- Trims the tail of a flooded pool robot; at least 0.13 litres of displacement, close to the rear axle.
- Datum: height from the crest of the rear brush's hood, y aft of the front axle. The rear axle is at y = 301.
- Hood: flat from y = 301 aft. Ahead of that it curves down with a radius of 52.5 mm.
- Tub's rear wall: inner face at y = 313 in the middle, 310 at 70 mm to each side. Its corners begin 80 mm from the middle.
- Filter basket with its frame: the rear face leans aft, from y = 262 at height 0 to 278 at height 44. It is lifted straight up by hand and must not catch.
- Nothing above holds the float down.
- Pool water, 3 m deep.
- 20,000 a year.

What is left behind the basket is a wedge, so the float is one too: 33 mm deep at the foot, 18 mm at the top and 44 mm high. Its front leans like the basket and stays more than 11 mm clear of it, so the basket comes out freely.

It is 140 mm long, which ends before the tub's corners begin. The rear face, at y = 309, clears the curved wall by at least 1 mm.

The volume is 25.6 x 44 x 139 mm = 0.157 litres, or 1.5 N of lift, centred just ahead of the rear axle.

Closed-cell foam beads, fused in a shut mould, keep water out of the block. The upper edges are rounded by 3 mm.

With nothing above to trap it, the float is glued to the hood, on the crest and the flat behind it.

The model, in OpenSCAD:

```openscad
// Rear float.

$fn = 96;

DRAFT = 1;
FLOAT_BASE_H = 22;
REAR_FLOAT = [[276, 0], [309, 0], [308.2, 44], [290, 44]];
REAR_FLOAT_L = 140;
SLOPE = tan(DRAFT);
EDGE_R = 3;

// A block: w by l at its tip, wider at its root.
module pad(x, y, root, tip, w, l) {
    grow = (tip - root) * SLOPE;
    root_size = [w + 2 * grow, l + 2 * grow];
    translate([x, y, root])
        linear_extrude(height = tip - root, scale = [w / root_size[0], l / root_size[1]])
            square(root_size, center = true);
}

// The side profile: round top corners, sharp bottom corners.
module side(outline) {
    middle = [(outline[0][0] + outline[2][0]) / 2, FLOAT_BASE_H];
    hull() {
        offset(r = EDGE_R) offset(delta = -EDGE_R) polygon(outline);
        polygon([outline[0], outline[1], middle]);
    }
}

module rear_float(outline, length) {
    intersection() {
        rotate([90, 0, 90])
            linear_extrude(height = 2 * length, center = true)
                side(outline);
        pad(0, outline[0][0], 0, 130, length - 260 * SLOPE, 200);
    }
}

rear_float(REAR_FLOAT, REAR_FLOAT_L);
```
